A soft lithium pouch cell stands on edge in a spinning toy, between a plastic roof and a circuit board. It must not rattle or be dented. This part fills the space at its top, and again at its bottom.

- Cell edge face: 7.5 x 21 mm, with edges rounded by 0.7 mm
- Gap to roof or board: 0.7 mm
- The facing surface is flat and bare opposite the flat part of the cell's edge
- Holds the cell in place while the toy is assembled
- Walls beside the cell take the load of the spin
- Light pressure only; no hard or sharp edges against the pouch
- Two per toy, 400,000 a year

The pouch tolerates gentle, even pressure, so foam is the natural filler. Tape 1 mm thick in a 0.7 mm gap is squeezed by 0.3 mm, which stops rattle and takes up small differences in cell height.

The cell's edge is flat over only about 6.1 x 19.6 mm once its rounding is taken off. The pad is 5 x 18 mm, so it stays on the flat with roughly 0.5 mm to spare along each side and 0.8 mm at each end.

Double-sided adhesive keeps the pad on the roof or board and holds the cell during assembly, with no clip to mark it. The outline is cut from tape on a steel-rule die. Its corners are rounded by 1 mm so that they do not lift when the liner is peeled.

The model, in OpenSCAD:

```openscad
// Cell pad. Foam tape. The cell is squeezed between two, one under the roof and one on the roof's side of the board.

$fn = 96;

PAD_T = 1;
PAD_L = 18;
PAD_W = 5;
PAD_CORNER = 1;

module pad() {
    linear_extrude(PAD_T)
        offset(r = PAD_CORNER)
            square([PAD_W - 2 * PAD_CORNER, PAD_L - 2 * PAD_CORNER], center = true);
}

pad();
```
